- Turns a drone's spray head from side to side, 30° each way, between a servo and a support bearing.
- Datum: the roll axis, at the face of the servo's horn.
- Horn: 20 mm disc with two M3 threads, 7 mm either side of the axis, level with each other.
- On the far side, 16 mm from the horn, a spacer 8 mm across bears on the block; an M5 axle screw comes through it and reaches 7 mm further.
- The lower fork's flat web lies 30 mm below the axis. It is 2 mm thick with two 3.4 mm holes for M3 screws, 3.5 and 12.5 mm from the datum along the axis.
- A fixed web passes 18 mm above the axis.
- Either servo can stall at 3.2 N m.
- Wet with chemicals; 60 a year.

Three neighbours meet here at right angles and have to stay aligned, so the piece is one solid block, milled from 6061.

It is 16 mm thick, exactly the gap between horn and spacer. Its top is a 12 mm radius about the axis, which turns freely under the web at 18 mm. Below, it runs down 24 mm wide to a flat foot at 30 mm.

Two M3 screws pass through to the horn, their heads sunk 3 mm so that they stay out of the bearing's way. At stall each carries 3,200 / 14 = 229 N sideways. The axle screw threads into the centre. Two M3 threads, 9.5 mm deep, enter the foot; if the swing servo stalls, the more loaded one sees about 240 N of pull, so the long thread is cheap insurance in aluminium.

CAD program (CadQuery, mm):

```python
"""Roll block."""

import cadquery as cq

PITCH = {3: 0.5, 4: 0.7, 5: 0.8, 6: 1}
CLEAR = {3: 3.4, 4: 4.5, 5: 5.5, 6: 6.6}
GIMBAL_STEP = 50
HORN_SCREWS = [(7, 0), (-7, 0)]
FORK_WEB = 20
FORK_BLOCK_SCREWS = (-4.5, 4.5)
KNUCKLE_W = 24
KNUCKLE_T = 16


def tapped(part, plane, points, d, depth):
    """A blind metric thread, and its core hole three pitches deeper."""
    return (
        part.copyWorkplane(plane)
        .pushPoints(points)
        .hole(d, depth)
        .copyWorkplane(plane)
        .pushPoints(points)
        .hole(d - PITCH[d], depth + 3 * PITCH[d])
    )


def knuckle(drop):
    """A block between a servo's horn and the bearing's axle."""
    r = KNUCKLE_W / 2
    top = cq.Workplane("XY", origin=(0, 0, KNUCKLE_T))
    return (
        cq.Workplane("XY")
        .moveTo(r, 0)
        .threePointArc((0, r), (-r, 0))
        .lineTo(-r, -drop)
        .lineTo(r, -drop)
        .close()
        .extrude(KNUCKLE_T)
        .edges("|Z")
        .edges("<Y")
        .fillet(2)
        .copyWorkplane(top)
        .pushPoints([(0, 0)])
        .hole(5)
        .copyWorkplane(top)
        .pushPoints(HORN_SCREWS)
        .cboreHole(CLEAR[3], 6, 3)
    )


ROLL_DROP, ROLL_TAP = GIMBAL_STEP - FORK_WEB, 9.5

result = tapped(
    knuckle(ROLL_DROP),
    cq.Workplane("XZ", origin=(0, -ROLL_DROP, KNUCKLE_T / 2)),
    [(0, z) for z in FORK_BLOCK_SCREWS],
    3,
    ROLL_TAP,
)
```
